Two of these hold an instrument in a panel 1 to 5 mm thick, one on each side of its case; a person slides them on from behind and frees them again with a fingertip, at 0 to 45 °C. From the panel's front face, the case's side has a channel running back, 2.8 mm deep with 45° flanks and an 8 mm mouth at the panel, all its faces opening rearwards by 0.5°; its floor has seven notches, 5 mm wide, 0.6 mm deep and 1 mm apart, with square rear walls 16.2 to 22.2 mm back. The clamp must press on the panel's back at every thickness and bear 85 N when a plug is pushed on, within 18 mm of the case's side and 96 mm along it. Yearly need: 4,000.

Spring, catch and slide have to come in one piece, so the clamp is moulded in acetal, which is springy and slides well on the case. A dovetail foot, flared like the channel, keeps it captive.

Three teeth, 0.5 mm high, sit under a 1.6 mm pawl that is moulded 3° down, so it presses into the notches. A tab at its end lifts it. The notches are 1 mm apart, so the nose can stop 0.2 to 1.2 mm short of the panel. Two wings, 76 mm across, therefore reach 2.4 mm ahead of the nose and always press. They taper from 3.4 to 1.8 mm, which spreads the bending along them.

Under 85 N the nose meets the panel and the pawl is squeezed lengthwise. The load is about 1 mm off its middle, so the stress may reach some 70 MPa, where acetal begins to yield. This is the first thing to test. The clamp stands 11.2 mm out from the case.

The part in CadQuery (millimetres):

```python
"""Panel clamp: y runs back from its nose, which faces the panel's back; z runs outward from the channel's floor."""

from math import cos, radians, tan
import cadquery as cq

WALL, PLAY, DRAFT = 2, 0.2, 0.5
CHANNEL, CHANNEL_DEPTH = 8, 2.8
DOVETAIL = 45
TOOTH = 0.5
TOOTH_PITCH = 1
CLAMP_L = 28
CLAMP_H = 14
TAIL_H = 4
WING_SPAN, WING_Z, WING_ROOT, WING_TIP, WING_SET = 76, 3.2, 3.4, 1.8, 2.4
PAWL_ROOT, PAWL_AT, PAWL_W, PAWL_T, PAWL_TEETH, TAB_L = 3.8, 17, 3.6, 1.6, 3, 7
PAWL_SET = 3  # moulded so many degrees down, so it presses


def channel_mouth(inset):
    """Half the channel's width at the case's side, with all faces moved in by inset."""
    return CHANNEL / 2 + inset * (tan(radians(DOVETAIL)) + 1 / cos(radians(DOVETAIL)))


def pawl_blade(outline):
    """A side outline, given from the pawl's root, as wide as the pawl and turned down by its set."""
    blade = (
        cq.Workplane("YZ", origin=(0, PAWL_ROOT, 0))
        .transformed(rotate=(0, 0, -PAWL_SET))
        .polyline(outline).close()
        .extrude(PAWL_W, both=True)
    )
    foot = PAWL_W / 2
    top = foot - (CLAMP_H + WALL) * tan(radians(DRAFT))
    flanks = (  # draft on its flanks
        cq.Workplane("XZ")
        .polyline([(-foot, -WALL), (foot, -WALL), (top, CLAMP_H), (-top, CLAMP_H)]).close()
        .extrude(-CLAMP_L)
    )
    return blade.intersect(flanks)


width, land, reach = CHANNEL - PLAY, 0.4, PAWL_AT - PAWL_ROOT
teeth = [(reach - i * TOOTH_PITCH + y, z) for i in reversed(range(PAWL_TEETH))
         for y, z in ((-0.85 * TOOTH_PITCH, 0), (-0.2, -TOOTH), (0, -TOOTH), (0, 0))]
tab = [(reach + y, z) for y, z in ((WALL + 0.5, 0), (WALL, CLAMP_H - PAWL_T), (TAB_L, CLAMP_H - PAWL_T), (TAB_L - 0.3, CLAMP_H),
                                   (0.3, CLAMP_H), (0.3, PAWL_T + 1), (-0.7, PAWL_T))]  # a fingertip hooks under it to free the teeth

clamp = cq.Workplane("XY").box(width, CLAMP_L, WING_Z, centered=(True, False, False))
clamp = clamp.union(
    cq.Workplane("XY", origin=(0, CLAMP_L / 2, WING_Z))
    .rect(width, CLAMP_L)
    .extrude(CLAMP_H - WING_Z, taper=DRAFT)
)

sections = []
for y in (PAWL_ROOT + 1, CLAMP_L):  # dovetail, flared like the channel where it seats
    neck = channel_mouth((y + 1) * tan(radians(DRAFT))) - PLAY / 2
    foot = neck + (CHANNEL_DEPTH - land) * tan(radians(DOVETAIL))
    sections.append(
        cq.Workplane("XZ", origin=(0, y, 0))
        .polyline([(foot, 0), (foot, land), (neck, CHANNEL_DEPTH), (-neck, CHANNEL_DEPTH), (-foot, land), (-foot, 0)])
        .close().val()
    )
clamp = clamp.union(cq.Workplane(obj=cq.Solid.makeLoft(sections, True)))

# the walls fall away before the tab
clamp = clamp.cut(
    cq.Workplane("YZ")
    .polyline([(PAWL_ROOT + 1, CLAMP_H), (PAWL_AT, TAIL_H), (CLAMP_L, TAIL_H), (CLAMP_L, CLAMP_H)]).close()
    .extrude(width, both=True)
)

# tapered spring wings: they give by over two teeth, so they press on any panel
wing = [(width / 2, PLAY), (WING_SPAN / 2, -WING_SET), (WING_SPAN / 2, WING_TIP - WING_SET), (width / 2, WING_ROOT + PLAY)]
clamp = clamp.union(
    cq.Workplane("XY", origin=(0, 0, WING_Z))
    .polyline(wing + [(-x, y) for x, y in reversed(wing)]).close()
    .extrude(CLAMP_H - WING_Z, taper=DRAFT)
)

slot_w, slot_l = PAWL_W + 2, CLAMP_L - WALL - PAWL_ROOT
draw_in = 2 * CLAMP_H * tan(radians(DRAFT))
clamp = clamp.cut(
    cq.Workplane("XY", origin=(0, PAWL_ROOT + slot_l / 2, CLAMP_H))
    .rect(slot_w, slot_l)
    .workplane(offset=-CLAMP_H)
    .rect(slot_w - draw_in, slot_l - draw_in)
    .loft()
)
clamp = clamp.union(pawl_blade([(-1, TOOTH), *teeth, *tab, (-1, PAWL_T + TOOTH)]))

result = clamp
```
